- Function: takes belt drive to a shaker's crank and carries its counterweight.
- Datum: crank axis, on the underside of the crank's web; x points to the crank pin.
- Crank: a 10.97 mm neck runs 8 mm down from the web to a bearing well 38 mm across. The web has three M4 threads on a 22 mm circle, at 60°, 180° and 300°.
- Belt: 3 mm round cord, its centre 2.75 mm below the datum. The motor pulley's pitch diameter is 25 mm. The motor turns at 1,560 rpm when the crank turns at 300.
- Counterweight: lies level with the web's underside, with M4 threads at (−45, ±25). It pulls outward with 31 N.
- Torque: 0.31 N m.
- Room: 75 mm radius.
- Volume: 1,500 a year.

The speeds fix the ratio at 5.2, so the pitch diameter is 5.2 × 25 = 130 mm. Aluminium 6061-T6 keeps the disc light, and turning cuts bore and groove true to each other.

The disc is 134 mm across and 5.5 mm thick. A 3.6 mm wide groove holds the 3 mm cord at mid-thickness. The 11 mm bore centres on the crank's neck, and a 0.5 mm chamfer at its top clears the corner under the web.

Only 2.5 mm remains between the disc and the bearing well. A 2.2 mm button head would nearly rub there, so the three web screws are countersunk flush from below. The two counterweight screws sit 51 mm from the axis, outside the well, and need only plain 4.5 mm holes.

CAD program (build123d, mm):

```python
"""Large pulley. z = 0 is its underside; the brief's datum is its top, at z = 5.5."""

import math
from build123d import *

M4_CLEAR = 4.5
CSK = {3: 6.72, 4: 8.96}  # heads of ISO 10642
SHOULDER_D = 11
WEB_PCD = 22
NECK_CHAMFER = 0.5
CORD = 3
GROOVE_R = 1.8
PULLEY_T = 5.5
LARGE_PITCH = 130
PULLEY_RIM = 2
WEIGHT_SCREWS = [(-45, -25), (-45, 25)]


def circle_of(pcd, count, start=90):
    return [(pcd / 2 * math.cos(a), pcd / 2 * math.sin(a)) for a in (math.radians(start + 360 * k / count) for k in range(count))]


WEB_SCREWS = circle_of(WEB_PCD, 3, 60)


def sheave(pitch):
    with BuildPart() as wheel:
        with BuildSketch(Plane.XZ):
            Rectangle(pitch / 2 + PULLEY_RIM, PULLEY_T, align=(Align.MIN, Align.MIN))
            with Locations((pitch / 2 - CORD / 2 + GROOVE_R + CORD, PULLEY_T / 2)):
                SlotCenterToCenter(2 * CORD, 2 * GROOVE_R, mode=Mode.SUBTRACT)
        revolve()
    return wheel.part


with BuildPart() as pulley:
    add(sheave(LARGE_PITCH))
    with Locations((0, 0, PULLEY_T)):
        CounterSinkHole(SHOULDER_D / 2, SHOULDER_D / 2 + NECK_CHAMFER, counter_sink_angle=90)
    with Locations(*WEIGHT_SCREWS):
        Hole(M4_CLEAR / 2)
    with Locations(*[Location(at, (180, 0, 0)) for at in WEB_SCREWS]):
        CounterSinkHole(M4_CLEAR / 2, CSK[4] / 2, counter_sink_angle=90)

result = pulley.part
```
